- Job: the cable-end cover of a sealed, oil-filled conveyor drum. It turns with the shell and gives access to the oil.
- Datum: end face of the shell, positive inward.
- Shell seat 77.6 H7, 11 mm deep; shell outside 81 mm.
- Ball bearing 17 × 40 × 12, from 13 to 25 mm. It carries 1,000 N and slides on the fixed shaft, so the housing takes no thrust from the belt.
- Lip seal, 32 mm outside, from 3 to 10 mm; labyrinth ring, 35 mm outside, from -3.5 to 2.5 mm. Both are fitted from outside.
- Oil must drain through one opening while air enters by another. Each is closed by an M8 × 1 plug with a 12 × 4 mm head and an 8 × 1 mm O-ring, with nothing standing proud.
- A fixed bracket stands at -6 mm.
- Washed down daily. 4,000 a year.

The oil openings shape this cover. Two ports lie opposite each other on a 60 mm circle, so one can sit low to drain and the other high to vent. Each has a 13 mm well, 4 mm deep, that takes the plug's head flush. Below it a 10.2 mm seat, 0.78 mm deep, squeezes the 1 mm O-ring by 22%. The tapped hole comes out inside between 26 and 34 mm from the axis, clear of the 48 mm bearing boss.

The piece is 304 bar, turned, then drilled and tapped, and passivated against the cleaners. Its spigot is 77.67 mm, a press fit in the shell.

The bearing's outer ring is pressed into a 39.98 mm seat up to a shoulder at 13 mm. It slides on the shaft, so I add no circlip. The boss ends flush with the bearing at 25 mm. Steps at 2.5 and 10 mm stop the labyrinth ring and the seal.

The model, in CadQuery:

```python
"""Rear housing."""

import cadquery as cq

SHELL_D = 81
SEAT_D = 77.6
SEAT_L = 10
SEAT_GRIP = 0.07  # pressed home with sealing adhesive
HUB_Z, HUB_D, HUB_FOOT_D = -3.5, 42, 44
DISH_Z, DISH_D = -1.3, 75
LIP_Z, LIP_D, LIP_R = -2, 77, 1.5
MAIN_BEARING, MAIN_Z, BOSS_D, ABUTMENT_D = (17, 40, 12), 12, 48, 35  # ISO 15 6203
MAIN_SEAT = MAIN_BEARING[1] - 0.02
END_FLOAT = 1  # the front main bearing locates the drum; the rear one slides so far each way on its shaft
FRONT_COLLAR, REAR_MAIN_Z = MAIN_Z + MAIN_BEARING[2], MAIN_Z + END_FLOAT
REAR_BOSS_Z = FRONT_COLLAR + END_FLOAT
PLUG_CIRCLE = 60
PLUG_WELL = 13
PLUG_D = 8
PLUG_HEAD_H = 4
O_RING_SEAT_D = 10.2
O_RING_SEAT_H = 0.78
RING_SEAT = 35
RING_Z = 2.5
SEAL_BORE = 32
SEAL_W = 7
SEAL_Z = 3
SEAL_STOP_D = 29


def section(points):
    """Half section of a round piece from (diameter, z) or (diameter, z, corner radius)."""
    outline = [(d / 2, z) for d, z, *_ in points]
    half = cq.Sketch().polygon([*outline, outline[0]])
    for d, z, *radius in points:
        if radius:
            half = half.reset().vertices(cq.selectors.NearestToPointSelector((d / 2, z, 0))).fillet(radius[0])
    return half.reset()


def turned(points):
    return cq.Workplane("XZ").placeSketch(section(points)).revolve(360, (0, 0, 0), (0, 1, 0))


HOUSING_FACE = [(HUB_D, HUB_Z), (HUB_FOOT_D, DISH_Z, 0.4), (DISH_D, DISH_Z), (LIP_D, LIP_Z)]
SEAL_SEATS = [(RING_SEAT + 0.4, HUB_Z), (RING_SEAT, HUB_Z + 0.5), (RING_SEAT, RING_Z), (SEAL_BORE + 0.8, RING_Z), (SEAL_BORE, RING_Z + 1.2),
              (SEAL_BORE, SEAL_Z + SEAL_W), (SEAL_STOP_D, SEAL_Z + SEAL_W)]


def housing_back(boss):
    """Spigot and bearing boss of an end housing."""
    spigot = SEAT_D + SEAT_GRIP
    return [(SHELL_D, 0), (spigot, 0), (spigot, SEAT_L - 1), (spigot - 0.8, SEAT_L), (BOSS_D, SEAT_L, 1), (BOSS_D, boss - 0.5), (BOSS_D - 1, boss)]


def bearing_seat(boss, shoulder):
    """The bore of an end housing from inside; its shoulder is relieved, and touches the outer ring only."""
    return [(MAIN_SEAT + 1, boss), (MAIN_SEAT, boss - 1), (MAIN_SEAT, shoulder), (ABUTMENT_D, shoulder), (ABUTMENT_D - 1, shoulder - 0.5), (SEAL_STOP_D, shoulder - 0.5)]


housing = turned([*HOUSING_FACE, (SHELL_D, LIP_Z, LIP_R), *housing_back(REAR_BOSS_Z), *bearing_seat(REAR_BOSS_Z, REAR_MAIN_Z), *SEAL_SEATS[::-1]])

# oil ports
ports = cq.Workplane("XY", origin=(0, 0, DISH_Z)).polarArray(PLUG_CIRCLE / 2, 0, 360, 2)
for diameter, depth in [(PLUG_WELL, PLUG_HEAD_H), (O_RING_SEAT_D, PLUG_HEAD_H + O_RING_SEAT_H), (PLUG_D, SEAT_L - DISH_Z)]:
    housing = housing.cut(ports.circle(diameter / 2).extrude(depth, combine=False))
    ports = cq.Workplane("XY", origin=(0, 0, DISH_Z)).polarArray(PLUG_CIRCLE / 2, 0, 360, 2)

result = housing
```
